- A laser scanner looks out of a slot in a robot's nose. This piece carries it at the right height.
- Datum: the scanner's upright axis and the floor plate's upper face; x along the robot.
- The scanner's base lies 45 mm up. It is 72 × 72, weighs 0.48 kg and has four M4 threads underneath on 44 × 44. Its plugs reach out to y ±44.
- The floor plate has four M4 threads at x ±20, y ±54.
- Ahead, a rail stands 36 mm away at y ±64; behind, a battery stands 48 mm away.
- The scanning plane must stay level while the robot brakes and crosses floor joints.
- 200 a year.

The load is only 5 N, but a tilt of one degree moves the beam by 52 mm at 3 m. So I want two legs standing wide apart, not a single bracket.

A hat section does that in one piece: 2 mm DC01, laser-cut, with four bends, zinc-plated. The top is 84 mm wide and 45 high. Each toe reaches 22 mm further out, to y ±64. The toes are bent first, while the sheet is still open.

It is 60 mm long, so its ends lie 30 mm from the axis and clear both rail and battery. Both ends of the hat stay open, which lets the scanner's four screws go in from below on the bench. The toe screws lie at y ±54, outside the scanner's plugs. Scanner and stand therefore go in as one unit, and come out again with four screws from above.

CAD program (CadQuery, mm):

```python
"""Scanner stand."""

import cadquery as cq

BELLY = 15
BASE_T = 6
FLOOR = BELLY + BASE_T
SHEET_T, SHEET_BEND = 2, 2
SCANNER_Z = 66
SCANNER_HOLES = (44, 44)
STAND_L, STAND_W, STAND_FOOT, STAND_HOLES = 60, 84, 22, (40, 108)
CLEAR = {3: 3.4, 4: 4.5, 5: 5.5, 6: 6.6, 8: 9, 10: 11}
SIDES = (-1, 1)  # left, right
CORNERS = [(e, s) for e in (-1, 1) for s in SIDES]  # front left, front right, rear left, rear right


def grid(pitch, about=(0, 0)):
    return [(about[0] + a * pitch[0] / 2, about[1] + b * pitch[1] / 2) for a, b in CORNERS]


t, half, high = SHEET_T, STAND_W / 2, SCANNER_Z - FLOOR
toe = STAND_W / 2 + STAND_FOOT


def bend(body, levels, radius):
    """Round the sheet's corners at the given heights, leaving the toes sharp."""
    return (
        body.edges("|X")
        .filter(lambda e: abs(e.Center().y) < toe - t and any(abs(e.Center().z - z) < 0.01 for z in levels))
        .fillet(radius)
    )


stand = (
    cq.Workplane("YZ")
    .polyline([
        (-toe, 0), (-half + t, 0), (-half + t, high - t), (half - t, high - t), (half - t, 0), (toe, 0),
        (toe, t), (half, t), (half, high), (-half, high), (-half, t), (-toe, t),
    ])
    .close()
    .extrude(STAND_L / 2, both=True)
)
stand = bend(stand, (t, high - t), SHEET_BEND)
stand = bend(stand, (0, high), SHEET_BEND + t)
stand = (
    stand.faces(">Z")
    .workplane(origin=(0, 0, high))
    .pushPoints(grid(SCANNER_HOLES) + grid(STAND_HOLES))
    .hole(CLEAR[4])
)

result = stand
```
